- Stops a small motor's shaft from being pushed down through the motor when something strikes the propeller.
- Datum: top face of the motor can, on the shaft's axis.
- Shaft: 1.0 mm steel, standing 10 mm out, turning at up to 22,000 rpm.
- Can: 7 mm across, flat on top out to 3 mm radius. The shaft's oil-filled bearing is at its centre and must stay free of dirt and adhesive.
- Frame: its fixed hooks reach over the can's top edge, leave an opening 5.6 mm across and rise 1.6 mm above the can. Nothing that turns may touch them.
- Propeller hub: underside 4.5 mm above the can, 4.5 mm across.
- In normal running nothing may touch the can; the shaft may sink no more than 0.5 mm.
- Load: about 25 N down the shaft, from an upside-down landing or from pressing on the propeller.
- Quantity: 400,000 a year.

The piece spins at 22,000 rpm, so it must be round, concentric and light. Turned aluminium gives that cheaply from bar, with every cut made from one end.

It is 4.4 mm across and 4.2 mm long and fills the space under the hub, less a 0.3 mm gap to the can. A blow closes that gap, and the lower rim lands on the can's flat top. The frame's hooks are 0.6 mm away all round.

The bore is 1.05 mm, which leaves room for retaining compound round the 1 mm shaft. The lower end is relieved to 3.3 mm for a depth of 1.7 mm, so compound stays away from the bearing. The drill's cone at the end of the relief leads the shaft into the bore.

About 1.8 mm of bore is left to bond. At 25 N the shear is 25 / (π x 1.0 x 1.8) = 4.4 MPa, a modest load for a retaining compound.

The model, in build123d:

```python
"""Shaft sleeve. Its lower rim is at z = 0, which lies 0.3 mm above the motor can's top face."""

from functools import cache
from build123d import *

SLEEVE_D = 4.4
SLEEVE_L = 4.2
SLEEVE_CHAMFER = 0.2
SLEEVE_BORE = 1.05  # room for retaining compound
RELIEF_D, RELIEF_L, DRILL_POINT = 3.3, 1.7, 118  # keeps the compound off the motor's bearing, and leads the shaft in
LOW = (Align.CENTER, Align.CENTER, Align.MIN)


@cache
def make_shaft_sleeve():
    with BuildPart() as sleeve:
        Cylinder(SLEEVE_D / 2, SLEEVE_L, align=LOW)
        chamfer(sleeve.edges().filter_by(GeomType.CIRCLE), SLEEVE_CHAMFER)
        with Locations(Rot(180, 0, 0)):
            Hole(RELIEF_D / 2, RELIEF_L)
        with Locations(Location((0, 0, RELIEF_L), (180, 0, 0))):
            CounterSinkHole(SLEEVE_BORE / 2, RELIEF_D / 2, SLEEVE_L, DRILL_POINT)
    return sleeve.part


result = make_shaft_sleeve()
```
